A worm shaft needs a bearing at its free end, inside a gear case full of oil. The shaft there is 9.96 mm in diameter and turns at up to about 150 rpm with 250 N of side load. The case has a tunnel 25 mm wide that ends in a step; beyond the step a seat of 14 mm is reamed at least 12 mm deep. Measured from the step, the shaft's end reaches 9 mm into the seat, and the worm's hub stops 4 mm in front of it. The bearing is fitted through the tunnel and must not creep deeper. Two are made a year.

Slow turning in oil suits a plain bronze bush, and a ball bearing would not fit a 14 mm seat around a 10 mm shaft.

The body is 10 mm long, which covers the shaft's whole end. The load of 250 N on roughly 10 x 10 mm is 2.5 MPa, light for phosphor bronze. The outside is 14.03 mm, a press of 0.03 mm in the seat. Pressing closes the bore a little, so it is reamed again to 10 mm in place, which leaves 0.04 mm for the shaft.

A flange 18 mm across and 2 mm thick lands on the step and fixes the depth. It passes the 25 mm tunnel freely and stays 2 mm clear of the worm's hub.

Bore and body are turned in one chucking, so that they share an axis. The bore's flange end is chamfered to guide the shaft in.

CAD program (FreeCAD, mm):

```python
"""Nose bush."""

import FreeCAD as App
import Part
from FreeCAD import Vector

WORM_BORE = 10
NOSE_BUSH_D = 14
NOSE_BUSH_L = 10
FLANGE_T = 2
PRESS = 0.03


def turn(corners):
    """Revolves corners (diameter, z), or (diameter, z, chamfer), about z."""
    spots, points = [Vector(c[0] / 2, 0, c[1]) for c in corners], []
    for k, c in enumerate(corners):
        ends = (spots[k - 1], spots[(k + 1) % len(spots)])
        points += [spots[k] + (end - spots[k]).normalize() * c[2] for end in ends] if len(c) == 3 else [spots[k]]
    face = Part.Face(Part.makePolygon(points + points[:1]))
    return face.revolve(Vector(0, 0, 0), Vector(0, 0, 1), 360)


bore = WORM_BORE
outside = NOSE_BUSH_D + PRESS
length = NOSE_BUSH_L
flange_d = NOSE_BUSH_D + 4
flange = FLANGE_T

result = turn([(bore, flange, 0.3), (flange_d, flange, 0.3), (flange_d, 0), (outside, 0), (outside, -length, 0.4), (bore, -length)])
Part.show(result)
```
